This body carries a hand drill's ratchet pawl and turns the spindle; 8,000 a year. Datum: its centre, x along the spindle (front negative), z toward the pawl.

- Spindle: 5.97 mm, with a 2.5 mm cross pin along y at x = 0.
- Pinion hubs: 9.8 mm, entering from both ends to x = ±7.9.
- Pawl: flat, 10 mm wide, 1.4 thick, 21.75 long, from x = −14.375 to 7.375 at mid-travel. It lies at z = 3.6, slides ±4.5 mm and reaches down to the hubs. Slipping teeth tip it, so its front arms (y = ±3.6) need room below: the −y arm forward of x = −1, the +y arm forward of −8.75.
- Casing: 15.9 mm bore, 38 long. It holds the pawl, sprung inward to 2.6 mm below its place, before the carrier slides in, rear end first. Its 11.5 x 2.2 mm tab sinks in 0.5 mm at x = 0, 140 degrees round from the pawl toward +y.

Torque: 1.05 N m, at worst 6 N m. Oiled; some dust.

The carrier is a round bar with a slideway, so I turn and mill it from free-cutting steel and blacken it. It is 15.85 mm in diameter, to slide into the casing, and 38 mm long, like the casing. At the front end of its travel the pawl reaches x = −18.9, just inside the carrier's end at −19; toward the rear it reaches only 11.9.

The slideway is 10.2 mm wide and open at both ends, so one pass of a cutter makes it. Its side walls are 2 mm thick at the foot and take the pawl's thrust. Recesses of 10 mm from both ends admit the hubs; they break through the slideway's floor, so that the pawl reaches the ratchet teeth. Between them, 15.5 mm without a recess holds the cross pin.

Two grooves, 3 mm wide and 0.5 mm deep, sink the floor under the front arms where they tip. A 30 degree ramp at the rear end starts 1.2 mm below the floor, to lift the sprung pawl during assembly. Alone it would miss the pawl, which hangs 2.6 mm below the floor, 1.4 mm under the ramp's start, and would meet the end face. A lower ramp wouldn't do: at z = 1, where the pawl hangs, the recess is 9.8 mm wide and leaves only 0.1 mm of ramp under each of the pawl's edges. So the carrier goes in on a pointed 5.9 mm rod, put through its bore and standing out 25 mm ahead of it: the rod lifts the pawl to z = 2.95, 0.55 mm above the ramp's start, and the ramp does the rest. The rod is drawn out before the spindle goes in. A flat pocket, 12.5 x 2.5 mm, receives the casing's tab.

The model, in CadQuery:

```python
"""Carrier. x runs along the spindle, front negative; z is toward the pawl. front_recess lies at +x, which is the rear; the two recesses are alike."""

import cadquery as cq

BEARING_D = 6
CASING_D = 18
CASING_BORE = 15.9
CASING_L = 38
TAB_L = 11.5
TAB_ANGLE = 140
RATCHET_W = 1.7
RATCHET_X = 8.75
RECESS_D, RECESS_X, WAY_W, WAY_Z = 10, RATCHET_X - RATCHET_W / 2 - 0.15, 10.2, 3.6
CROSS_PIN_D = 2.5
DIP_X, DIP_W, DIP = -1, 3, 0.5  # the way is sunk under the front arm at -y, which idles while the one at +y drives: the pawl tips about the arm that drives, and doesn't roll
dips = [(DIP_X, (DIP_W - WAY_W) / 2), (-RATCHET_X, (WAY_W - DIP_W) / 2)]  # and under the tip of the arm that drives, which would else bear on the floor and bend that arm at each tooth
LEAD_Z = WAY_Z - 1.2  # the free pawl hangs 1.4 lower still: a pointed 5.9 mm rod through the bore lifts it to the ramp
LEAD_ANGLE = 30
CARRIER_D = CASING_BORE - 0.05
TAB_SEAT_L = TAB_L - 1.5
TAB_SEAT_W = 2.5
TAB_SEAT_Z = CASING_BORE / 2 - 0.7
carrier_outside = [(CARRIER_D - 1, -CASING_L / 2), (CARRIER_D, 0.5 - CASING_L / 2), (CARRIER_D, CASING_L / 2 - 0.5), (CARRIER_D - 1, CASING_L / 2)]


def solid(outside):
    """An outline, closed along the axis."""
    return [(0, outside[0][1]), *outside, (0, outside[-1][1])]


carrier = (
    cq.Workplane("ZX")
    .polyline([(d / 2, x) for d, x in solid(carrier_outside)])
    .close()
    .revolve(360, (0, 0, 0), (0, 1, 0))
)
bore = cq.Workplane("YZ").circle(BEARING_D / 2).extrude(CASING_L / 2, both=True)
front_recess = cq.Workplane("YZ").workplane(offset=RECESS_X).circle(RECESS_D / 2).extrude(CASING_L)
rear_recess = cq.Workplane("YZ").workplane(offset=-RECESS_X).circle(RECESS_D / 2).extrude(-CASING_L)
carrier = carrier.cut(bore).cut(front_recess).cut(rear_recess)

way = cq.Workplane("XY").workplane(offset=WAY_Z).rect(CASING_L, WAY_W).extrude(CASING_D)
way_dips = (
    cq.Workplane("XY")
    .workplane(offset=WAY_Z)
    .pushPoints([(x - CASING_L / 2, y) for x, y in dips])
    .slot2D(CASING_L, DIP_W)
    .extrude(-DIP)
)
lead = (
    cq.Workplane("XY")
    .rect(CASING_L, CASING_L)
    .extrude(CASING_L)
    .rotate((0, 0, 0), (0, 1, 0), LEAD_ANGLE)
    .translate((CASING_L / 2, 0, LEAD_Z))
)
carrier = carrier.cut(way).cut(way_dips).cut(lead)

cross_pin = cq.Workplane("XZ").circle(CROSS_PIN_D / 2).extrude(CASING_D / 2, both=True)
tab_seat = (  # the tab's seat
    cq.Workplane("XY")
    .workplane(offset=TAB_SEAT_Z)
    .slot2D(TAB_SEAT_L + TAB_SEAT_W, TAB_SEAT_W)
    .extrude(2)
    .rotate((0, 0, 0), (1, 0, 0), -TAB_ANGLE)
)
carrier = carrier.cut(cross_pin).cut(tab_seat)

result = carrier
```
